This is the housing of an M30 inductive sensor. It is clamped in a bracket and keeps coolant out. Distances run forward from its rear end.
- Outside: M30 x 1.5 for two nuts, at least 30 mm long. Nuts (minor diameter 28.4 mm) must pass over a 0.1 mm label, 6.5 mm wide, at the rear end.
- Clamping: 830 N between the nuts, occasionally double.
- A ferrite core, 23 mm ± 2% across and 8 mm high, sits centred with its front at 41 mm and at most 1.2 mm behind the sensing face. Resin must rise past it.
- A glued cap, 25.8 mm across with 0.75° of taper, enters 6.5 mm and stops there. It needs 0.1 mm of glue a side.
- Behind the core, a 23 mm wide board must pass.
- The cap passes on 350 N sideways, acting 13 mm behind the rear end.
- No metal round the core; IP67, -25 to +70 °C; 50,000 a year.

The field must pass and water must not, so the barrel is one PPS-GF40 moulding with a closed face. The front wall is 1 mm, inside the 1.2 mm allowed.

Two mould splits form 34.5 mm of thread. Behind it a plain 28 mm neck carries the label, 28.2 mm over the film, so the nuts clear it. Two flats, 10 mm long and cut to the thread's root, keep the gate scar away from the nuts.

The bore tapers by 0.75° a side, from 25.2 mm to 24.3 mm, to release the mould's core. Its thinnest wall under the thread is 1.4 mm, at the flats, and the section there is about 124 mm², so 1,670 N gives 13 MPa. A 26 mm seat, 6.5 mm deep, ends in a ledge that stops the cap.

Six ribs, 1.2 mm wide, leave 23.8 mm at the front wall. The largest core, 23.46 mm, still fits, and resin rises between the ribs. Ramps lead the core in.

The model, in FreeCAD:

```python
"""Barrel."""

import FreeCAD as App
import Part
from FreeCAD import Vector
from math import radians, tan

DRAFT = 0.75
SLOPE = tan(radians(DRAFT))
LEAD_IN = 0.4
INNER_R = 0.4
THREAD_D = 30
BARREL_L = 42
NECK_D, NECK_L = 28, 6.5
NOSE_L, NOSE_R = 1, 0.4
THREAD_CHAMFER = 0.8
FLAT_L = 10
FRONT_WALL = 1
BORE_D, SEAT_D = 25.2, 26
RIBS, RIB_W, RIB_RAMP = 6, 1.2, 3
CORE_D = 23
CORE_H = 8
CORE_PLAY = 0.4  # a side, to the ribs: the ferrite strays 2% as fired
BORE_L = BARREL_L - FRONT_WALL

neck, crest, nose_z = NECK_D / 2, THREAD_D / 2, BARREL_L - NOSE_L
seat, bore, rib, rib_z = SEAT_D / 2, BORE_D / 2, CORE_D / 2 + CORE_PLAY, BORE_L - CORE_H
axis = Vector(0, 0, 1)

# The profile stands on +Y, so that the flats cut the seam out of the thread's first chamfer.
points = [(seat + LEAD_IN, 0), (neck, 0), (neck, NECK_L), (crest, NECK_L + THREAD_CHAMFER),
          (crest, nose_z - THREAD_CHAMFER), (neck, nose_z), (neck, BARREL_L), (0, BARREL_L), (0, BORE_L),
          (bore - (BORE_L - NECK_L) * SLOPE, BORE_L), (bore, NECK_L), (seat - NECK_L * SLOPE, NECK_L),
          (seat, LEAD_IN)]
profile = Part.makePolygon([Vector(0, r, z) for r, z in points + points[:1]])
barrel = Part.Face(profile).revolve(Vector(), axis, 360)

nose_edges = [e for e in barrel.Edges
              if type(e.Curve) is Part.Circle and abs(e.CenterOfMass.z - BARREL_L) < 0.01]
barrel = barrel.makeFillet(NOSE_R, nose_edges)
inner_edges = [e for e in barrel.Edges
               if type(e.Curve) is Part.Circle and abs(e.CenterOfMass.z - BORE_L) < 0.01 and e.Curve.Radius < bore]
barrel = barrel.makeFillet(INNER_R, inner_edges)

# Two flats on the mould's seam, down to the thread's root, keep the gate's scar clear of the nuts.
outside = 2 * crest - neck  # as far beyond the crest as the root lies below it
points = [(neck, NECK_L), (outside, NECK_L), (outside, NECK_L + FLAT_L + 2 * THREAD_CHAMFER), (neck, NECK_L + FLAT_L)]
profile = Part.makePolygon([Vector(-crest, y, z) for y, z in points + points[:1]])
flat = Part.Face(profile).extrude(Vector(2 * crest, 0, 0))
barrel = barrel.cut(flat).cut(flat.rotated(Vector(), axis, 180))

# Ribs lead the core in, centre it and leave a way for the resin.
points = [(rib, BORE_L), (rib + CORE_H * SLOPE, rib_z), (bore, rib_z - RIB_RAMP), (bore, BORE_L)]
profile = Part.makePolygon([Vector(x, -RIB_W / 2, z) for x, z in points + points[:1]])
one_rib = Part.Face(profile).extrude(Vector(0, RIB_W, 0))
barrel = barrel.multiFuse([one_rib.rotated(Vector(), axis, n * 360 / RIBS) for n in range(RIBS)])

result = barrel
Part.show(result)
```
